This piece joins a gripping head to the hoist above it. Heights are from the axis of the 16 mm suspension pin.

- The pin passes through a fork 36 mm across, with a slot 10.4 mm wide whose floor is 26 mm above the pin.
- The head must sway about 10 degrees each way in the slot's plane and then stop. Across the slot it must stay upright.
- Below, the head's back plate reaches from 80 to 228 mm under the pin. Its rear face lies 5 mm in front of the slot's middle.
- Two bearing housings on that plate leave 90 mm clear between them.
- Load 1,000 N, with up to 19 N m tipping it across the slot.
- Three cables of 4 to 6 mm cross behind, in clips with M4 screws.
- Three a year.

The slot decides the thickness. At 10 mm the plate has 0.2 mm on each side, so the fork's faces keep the head upright, and its front face lies flat on the back plate for welding. The 19 N m then bends a 50 x 10 mm section at 23 MPa. The pull is trivial: 1,000 N on the 34 x 10 mm beside the pin hole is 3 MPa.

The top edge serves as the sway stop. It ends 22 mm above the pin and is wider than the fork, so it meets the rim of the slot's floor at 11 degrees.

Below, the plate runs to 176 mm, which gives 96 mm of overlap for the welds, and its 50 mm width stays 20 mm from each housing. It is laser-cut from S235, with the pin hole reamed. Three M4 threads, 25 mm apart, take the cable clips.

The part in OpenSCAD (millimetres):

```openscad
// Head hanger, lying on its rear face: the pin's axis is Z, and Y is the height above it.

$fn = 96;

HANG_PIN_D = 16;
HANGER_W = 50;
HANGER_T = 10;
HANGER_ZS = [-176, 22];
HANGER_CLIPS = [[0, -115], [0, -140], [0, -165]];
HANGER_R = 2;
CLIP_D = 4;  // threads stand at their major diameter
eps = 0.01;

// A rectangle with round corners, from z0 to z1.
module slab(w, h, r, z0, z1, at = [0, 0]) {
    translate([at[0], at[1], z0])
        linear_extrude(z1 - z0)
            offset(r)
                square([w - 2 * r, h - 2 * r], center = true);
}

// Holes that go down from the height top.
module through(points, d, top) {
    for (p = points)
        translate([p[0], p[1], -eps])
            cylinder(d = d, h = top + 2 * eps);
}

difference() {
    slab(HANGER_W, HANGER_ZS[1] - HANGER_ZS[0], HANGER_R, 0, HANGER_T,
         at = [0, (HANGER_ZS[0] + HANGER_ZS[1]) / 2]);
    through([[0, 0]], HANG_PIN_D, HANGER_T);
    through(HANGER_CLIPS, CLIP_D, HANGER_T);
}
```
